A pair of these clamps a laminated core from both sides and stands it on the floor of a portable case; the transformer weighs 7 kg and sees four times its weight. Taking the core's face as x = 0 and the floor as z = 0, the core is 133.2 mm wide and reaches from z = 4 to 115, four M5 bolts in 6.8 mm sleeves pass at y = ±55.5, z = 15.1 and 103.9, and the coil comes through the face in an area 88 mm wide and 66.2 mm high, centred at z = 59.5. M5 floor studs, each with a weld flange 6.5 mm across and 1 mm high at its root, stand 22 mm out at y = ±52.5, but the core's thickness may differ by 3 mm either way, and a terminal block needs two M5 threads over the core, 13 mm in from the face, at y = ±38, z = 126.8. We need 6,000 a year, without a die for this part.

One bent plate can clamp, stand and carry the terminal block. I take 1.5 mm DC01, turret punched, bent twice and zinc plated.

The upright is as wide as the core and has a 91 × 69 mm window, which clears the coil by about 1.5 mm all round. Four 7 mm holes take the sleeved bolts. The foot turns outward by 34 mm. Its bend has an outside radius of 3 mm, so the upright is already flat where the core begins at 4 mm. At four times its weight a stud sees about 70 N; 22 mm out, that bends half the foot's width to roughly 60 MPa.

A core 3 mm thicker or thinner moves each face by 1.5 mm. The foot's slots are 10 × 7 mm and give a stud's 6.5 mm weld flange 1.75 mm each way, which is enough.

The top folds inward as a 26 mm shelf about 10 mm above the core. The sheet is too thin for a good M5 thread, so both holes are drawn into collars, which add 1.3 mm of thread.

The model, in OpenSCAD:

```openscad
// Core frame. The face on the core is x = 0, the foot stands on z = 0.

$fn = 96;
eps = 0.01;

FOOT_H = 10;
M5 = 5;
CHASSIS_T = 1.2;
COLLAR_H = 1.3;
FLOOR = FOOT_H + CHASSIS_T;
LEG = 22.2;
CORE_LIFT = 4;
CORE_HOLE = 7;
CORE_W = 6 * LEG;
CORE_H = 5 * LEG;
CORE_Z = FLOOR + CORE_LIFT + CORE_H / 2;
CORE_BOLTS = [for (y = [-1, 1], z = [-1, 1]) [y * 2.5 * LEG, z * 2 * LEG]];
FRAME_T = 1.5;
FRAME_R = 1.5;
FRAME_FOOT = 34;
FRAME_WINDOW = [91, 69, 2];
FOOT_HOLE_X = 22;
FOOT_HOLE_Y = 52.5;
FOOT_SLOT = [10, 7];  // the slots take a stack of 52 to 58
SHELF_Z = 138;  // each frame's top is folded in over the core
SHELF_W = 26;
SHELF_HOLE_X = 13;
SHELF_HOLE_Y = 38;

middle = CORE_Z - FLOOR;
top = SHELF_Z - FLOOR;

function arc(centre, r, from, to) =
    let (n = $fn / 4)
    [for (i = [0:n]) let (a = from + (to - from) * i / n) centre + r * [cos(a), sin(a)]];

module section() {
    outer_r = FRAME_R + FRAME_T;
    foot_bend = [outer_r, outer_r];
    shelf_bend = [-FRAME_R, top - outer_r];
    polygon(concat(
        [[FRAME_FOOT, 0], [FRAME_FOOT, FRAME_T]],
        arc(foot_bend, FRAME_R, 270, 180),
        arc(shelf_bend, outer_r, 0, 90),
        [[FRAME_T - SHELF_W, top], [FRAME_T - SHELF_W, top - FRAME_T]],
        arc(shelf_bend, FRAME_R, 90, 0),
        arc(foot_bend, outer_r, 180, 270)
    ));
}

module core_openings() {
    offset(r = FRAME_WINDOW[2])
        square([FRAME_WINDOW[0] - 2 * FRAME_WINDOW[2], FRAME_WINDOW[1] - 2 * FRAME_WINDOW[2]], center = true);
    for (p = CORE_BOLTS)
        translate(p) circle(d = CORE_HOLE);
}

module slot(size) {
    hull()
        for (s = [-1, 1])
            translate([s * (size[0] - size[1]) / 2, 0]) circle(d = size[1]);
}

difference() {
    union() {
        rotate([90, 0, 0])
            linear_extrude(CORE_W, center = true) section();

        // Drawn out of the sheet and tapped.
        for (s = [-1, 1])
            translate([-SHELF_HOLE_X, s * SHELF_HOLE_Y, top - FRAME_T - COLLAR_H])
                cylinder(d = M5 + FRAME_T, h = COLLAR_H + eps);
    }

    translate([-eps, 0, middle])
        rotate([90, 0, 90])
            linear_extrude(FRAME_T + 2 * eps) core_openings();

    for (s = [-1, 1]) {
        translate([FOOT_HOLE_X, s * FOOT_HOLE_Y, -eps])
            linear_extrude(FRAME_T + 2 * eps) slot(FOOT_SLOT);

        translate([-SHELF_HOLE_X, s * SHELF_HOLE_Y, top - FRAME_T - COLLAR_H - eps])
            cylinder(d = M5, h = FRAME_T + COLLAR_H + 2 * eps);
    }
}
```
